Background: a table-top wine rack is a grid of flat panels standing at 45 degrees. This panel forms one side of its cells, and its ends stick out as feet or free tips.

Requirements, measured lengthwise from its middle:

- 1,200 are needed a year, in brown, for heated rooms.
- Panels 6 mm thick (5.9 in spots) and 180 mm deep cross it squarely at 0 and ±111.5 mm, with edges flush.
- Each has a 6.04 mm half-depth slot facing this panel; the outer ones narrow to 5.72 mm near the mouth.
- The outer crossings must grip; the middle one only locates.
- A hand may press 100 N straight down anywhere on a free tip.
- A bottle presses on the face with 11.4 N.
- It goes on and off by hand, with at most 150 N.
- The rack's width allows 330 mm of length; the other feet are cut to suit.

The free tip decides this panel. Each outer slot leaves a tongue 90 mm long, and a hand on its corner puts 71 N across the face. At 280 mm overall, the tongue is 25.5 mm wide and sees 71 x 90 / (25.5 x 6² / 6) = 42 N/mm² on average.

I choose 6 mm beech plywood, to fit the neighbours, with its face grain along its own slots. The face plies then see about 53 N/mm², against an estimated strength of 88. With the grain lengthwise, the two inner plies of five would carry about 120.

The three slots are 6.04 mm wide and 90 mm deep. Only the outer two have waists, of 5.72 mm over 20 mm near their mouths, where the tongue can bend aside. At an estimated 140 N/mm and friction 0.3, the two corners need a 94 N push, to be tested.

Laser cutting leaves square slot ends. The faces are stained brown.

The model, in CadQuery:

```python
"""Short panel."""

import cadquery as cq

SHEET = 6                               # at its thickest spot; a rack's panels are all cut from one sheet, 5.5 to 6: set its gauged size for them all, and slots and pitch follow
DEPTH = 180                             # front to rear; the necks overhang
LARGEST_BOTTLE = 105
CELL = LARGEST_BOTTLE + 0.5             # clear square
PITCH = CELL + SHEET
SHORT = 280
CORNER_R = 1
SLOTS = 3
PLAY = 0.04                             # over the sheet's thickest spot
SLOT_WIDTH = SHEET + PLAY
SLOT_DEPTH = DEPTH / 2                  # slot ends meet when the edges are flush
LEAD_IN = 0.5                           # chamfer at each slot's mouth
WAIST_LENGTH = 20
CORNER_PINCH = 0.28                     # a short panel's tip bends aside at about 140 N/mm
SHORT_PINCHES = (CORNER_PINCH, 0, CORNER_PINCH)


def slot_cutter(pinch):
    """A slot with its lead-in and waist, mouth at y = 0, centred on x = 0."""
    wall = SLOT_WIDTH / 2
    half = (
        cq.Workplane("XY")
        .lineTo(wall + LEAD_IN, 0)
        .lineTo(wall, LEAD_IN)
    )
    if pinch:
        half = half.threePointArc(
            (wall - (PLAY + pinch) / 2, LEAD_IN + WAIST_LENGTH / 2),
            (wall, LEAD_IN + WAIST_LENGTH),
        )
    return (
        half.lineTo(wall, SLOT_DEPTH)
        .lineTo(0, SLOT_DEPTH)
        .close()
        .extrude(SHEET / 2, both=True)
        .mirror("YZ", union=True)
    )


length = SHORT
pinches = SHORT_PINCHES

slots = [(i - (SLOTS - 1) / 2) * PITCH for i in range(SLOTS)]
part = cq.Workplane("XY").box(length, DEPTH, SHEET).edges("|Z").fillet(CORNER_R)
for slot, pinch in zip(slots, pinches):
    part = part.cut(slot_cutter(pinch).translate((slot, -DEPTH / 2, 0)))

result = part
```
